This shaft stores a hand's turn in a spring, then strikes a loose sleeve that throws the blades of a 10 kV switch.

x runs from the middle toward the lever. Pin angles are from upright toward the operator, switch shut.
- Bearings: bore 20 mm, 25 mm wide, inner faces at x = ±402. They must also locate the shaft endways.
- The sleeve turns freely on the shaft in two end cranks, bore 25.25 mm, at |x| = 351 to 366. A 6 mm cross pin at x = ±361, both at 53°, drives them.
- Spring crank: bore 20 mm, x = -446 to -431; 6 mm pin at -438.5, at -3°.
- Lever crank: bore 20 mm, turning loose, x = 431 to 446; 6 mm pin at 441, at 146°.
- The spring pulls at x = -470 with up to 1150 N; peak torque 39 Nm.
- 120 a year.

I turn the shaft from one S355 bar, so the journals and the seats for the sleeve run true to each other. The middle is 25 mm in diameter, which leaves the sleeve's cranks 0.25 mm of play. The ends are 19.92 mm for the 20 mm bores.

The shoulders stand at ±401.5 mm, half a millimetre from each bearing, and locate the shaft without collars or rings.

The spring overhangs its bearing's centre by 55.5 mm. That gives 1150 x 55.5 = 64 Nm, or about 82 MPa in the journal. Torque adds 25 MPa of shear. The cross holes raise both locally, which is why I choose the stronger steel.

Four 6 mm holes take the cross pins. Their angles set the timing between spring, lever and sleeve, so they are drilled to one common datum. The shaft ends at x = -446, flush with the spring crank, and at 451, which leaves 10 mm of metal beyond the last pin's centre.

The model, in CadQuery:

```python
"""Main shaft. It lies along z, which is the brief's x; here x points upright and y toward the operator."""

import math
import cadquery as cq

SKIN = 2
WALL_RAIL = 50
SCREEN_X = 429
FRAME_W = 60
FRAME_T = 12
FRAME_X = SCREEN_X - SKIN - FRAME_W / 2
FRAME_Z = WALL_RAIL + FRAME_T
SHAFT_D = 25
JOURNAL_D = 20
JOURNAL_PLAY = 0.08
BEARING = (25, 80, 45)
BEARING_H = 25
BEARING_X = FRAME_X + (FRAME_W - BEARING[0]) / 2
SHAFT_Z, MAIN_SHAFT_Y = FRAME_Z + BEARING_H, 820
CRANK_T = 15
CRANK_X = 431
THROW = 80
ROD_X = CRANK_X + CRANK_T
DOG_CRANK = 81
TOGGLE_CRANK = 87
TOGGLE_THROW = 190
FREE_RUN = TOGGLE_THROW - THROW  # of the main shaft, before it strikes the sleeve
SLEEVE_END = FRAME_X - FRAME_W / 2 - CRANK_T - 1
COTTER_D = 6
DOG_PIN = 10
DOG_PLAY = (-30, 80)  # of the main shaft, behind and ahead of the hand
BUFFER_AT = 50
SIDES = (-1, 1)


def polar(radius, angle, about=(0, 0)):
    return (about[0] + radius * math.cos(math.radians(angle)), about[1] + radius * math.sin(math.radians(angle)))


def heading(start, end):
    return math.degrees(math.atan2(end[1] - start[1], end[0] - start[0]))


MAIN_SHAFT = (MAIN_SHAFT_Y, SHAFT_Z)
BUFFER = (MAIN_SHAFT_Y + BUFFER_AT, FRAME_Z - FRAME_T / 2)

SHAFT_SHOULDER, PINNED_X, DOG_X = BEARING_X - BEARING[0] / 2 - 0.5, CRANK_X + CRANK_T / 2, CRANK_X + DOG_PIN
MAIN_SHAFT_ENDS = (-ROD_X, DOG_X + DOG_PIN)
STOP_CRANK = heading(MAIN_SHAFT, BUFFER) - THROW / 2
MAIN_COTTERS = {DOG_X: DOG_CRANK + 90 - sum(DOG_PLAY) / 2, -PINNED_X: TOGGLE_CRANK - 90,
                **{s * (SLEEVE_END + DOG_PIN): STOP_CRANK - FREE_RUN / 2 for s in SIDES}}

part = (
    cq.Workplane("XY", origin=(0, 0, MAIN_SHAFT_ENDS[0]))
    .circle((JOURNAL_D - JOURNAL_PLAY) / 2)
    .extrude(MAIN_SHAFT_ENDS[1] - MAIN_SHAFT_ENDS[0])
    .edges("%CIRCLE")
    .chamfer(1)
    .union(cq.Workplane("XY").circle(SHAFT_D / 2).extrude(SHAFT_SHOULDER, both=True))
)
for z, angle in MAIN_COTTERS.items():
    across = cq.Plane(origin=(0, 0, z), xDir=(0, 0, 1), normal=(*polar(1, angle), 0))
    part = part.cut(cq.Workplane(across).circle(COTTER_D / 2).extrude(SHAFT_D, both=True))

result = part
```
